- Holds down a seal belt and a dust band where they leave an air cylinder, and must come off without disturbing the end cover.
- Datum: the cover's flat floor under the belt, and the cover's inner face.
- The cover offers a dovetail groove through its 20 mm length: 5 mm deep, flanks at 76°, 16.5 mm wide at the top and 19 mm at the floor.
- Inside lies a loose clamp, 12 mm wide, from 0.35 to 16.85 mm along, with the band on it. The band's top is 3.5 mm above the floor, and the band ends at 16 mm. The belt, 8.8 mm wide, lies on the floor under the clamp and ends at 17.5 mm.
- The clamp needs about 340 N downward, spread along its length.
- A stop unit leans on the cover's inner face and must not touch the holder.
- Room above the floor: 14 mm.
- Quantity: 3,000 a year.

One pair of screws can do two jobs here. Two M3 set screws through the roof press on band and clamp, and their reaction lifts the holder until it wedges in the dovetail. No other fastening is needed.

The holder must also slide in freely. Its foot is 0.8 mm above the floor when tight, so it goes in 0.8 mm lower, where the 76° flanks leave 2 × 0.8 / 4.01 = 0.4 mm of play. Straight sides as wide as the groove's mouth, 16.5 mm, would leave none: in the low position they would stand 0.8 mm deep in it, and the holder could jam on its way in. The flanks therefore run on 0.8 mm higher than the mouth, to 5.8 mm above the floor when tight, and the sides above them are 16.5 - 0.4 = 16.1 mm apart; the mouth then has the same 0.4 mm of play. The pocket's ceiling is 4.4 mm above the floor. Even in the low position it passes 0.1 mm over the band.

The roof is 5.1 mm thick, for the threads. The pocket is 12.4 mm wide, open toward the tube and closed by a 1.5 mm wall outside. The holder starts 0.3 mm behind the cover's inner face, clear of the stop unit.

The dovetail runs the whole length, so it comes from an extruded 6063-T6 profile, which is then faced, pocketed and tapped.

The model, in build123d:

```python
"""Clamp holder. Its set screws press band and belt down, and so jack it tight in the cover's dovetail.

It is drawn tight. x = 0 is the cover's inner face, and z = 0 the cover's underside: the groove's floor is at z = 22.5.
"""

from math import hypot, radians, tan
from build123d import *

M3 = (3, 0.5)
MOUTH = 0.2  # chamfer on a tapped or reamed hole
EDGE = 0.4  # chamfer round a milled end face
BORE_H = 16
BORE_Z = 14.5
BORE_TOP = BORE_Z + BORE_H / 2
COVER_T = 20
COVER_H = 27.5
HOLDER_W, HOLDER_H, DOVETAIL = 16.5, 32, 76  # the width is that of the groove's mouth
HOLDER_X = 0.3  # it stands clear of the stop bridge, which butts on the cover alone
HOLDER_LIFT = 0.8  # it slides in this much lower, and its flanks run on this far above the mouth, so that it has 0.4 of play there too
HOLDER_ROOM_W, HOLDER_ROOM_Z, HOLDER_WALL, HOLDER_ROOM_R = 12.4, 26.9, 1.5, 1.6
SET_SCREW_X = (6.5, 13.5)


def mirrored(half):
    """A closed outline from its right half, given from the bottom upward."""
    return [*half, *[(-y, z) for y, z in reversed(half) if y]]


def corners(sketch, *points):
    """The corners of a symmetric sketch at these points and their mirror images."""
    return [v for v in sketch.vertices() if any(hypot(abs(v.X) - y, v.Y - z) < 0.01 for y, z in points)]


def across(x, z=0):
    """The plane square to the stroke at x."""
    return Plane.YZ.offset(x).shift_origin((x, 0, z))


def ends(part):
    faces = part.faces().filter_by(Axis.X).sort_by(Axis.X)
    return faces[0], faces[-1]


def dovetail(z):
    """Half width of the clamp holder's dovetail at height z."""
    return HOLDER_W / 2 + (COVER_H - z) / tan(radians(DOVETAIL))


def holder_section():
    foot, shoulder = BORE_TOP + HOLDER_LIFT, COVER_H + HOLDER_LIFT
    side = dovetail(shoulder)
    with BuildSketch() as section:
        Polygon(*mirrored([(dovetail(foot), foot), (side, shoulder), (side, HOLDER_H)]), align=None)
        chamfer(corners(section, (side, HOLDER_H)), EDGE)
    return section.sketch


with BuildPart() as holder:
    extrude(across(HOLDER_X) * holder_section(), COVER_T - HOLDER_X, dir=(1, 0, 0))
    chamfer([edge for face in ends(holder) for edge in face.edges()], EDGE)
    with BuildSketch(Plane.XY.offset(HOLDER_ROOM_Z)):
        RectangleRounded(2 * (COVER_T - HOLDER_WALL), HOLDER_ROOM_W, HOLDER_ROOM_R)
    extrude(amount=BORE_TOP - HOLDER_ROOM_Z, mode=Mode.SUBTRACT)
    with Locations(*[(x, 0, HOLDER_H) for x in SET_SCREW_X]):
        CounterSinkHole(M3[0] / 2, M3[0] / 2 + MOUTH, HOLDER_H - HOLDER_ROOM_Z, 90)

result = holder.part
```
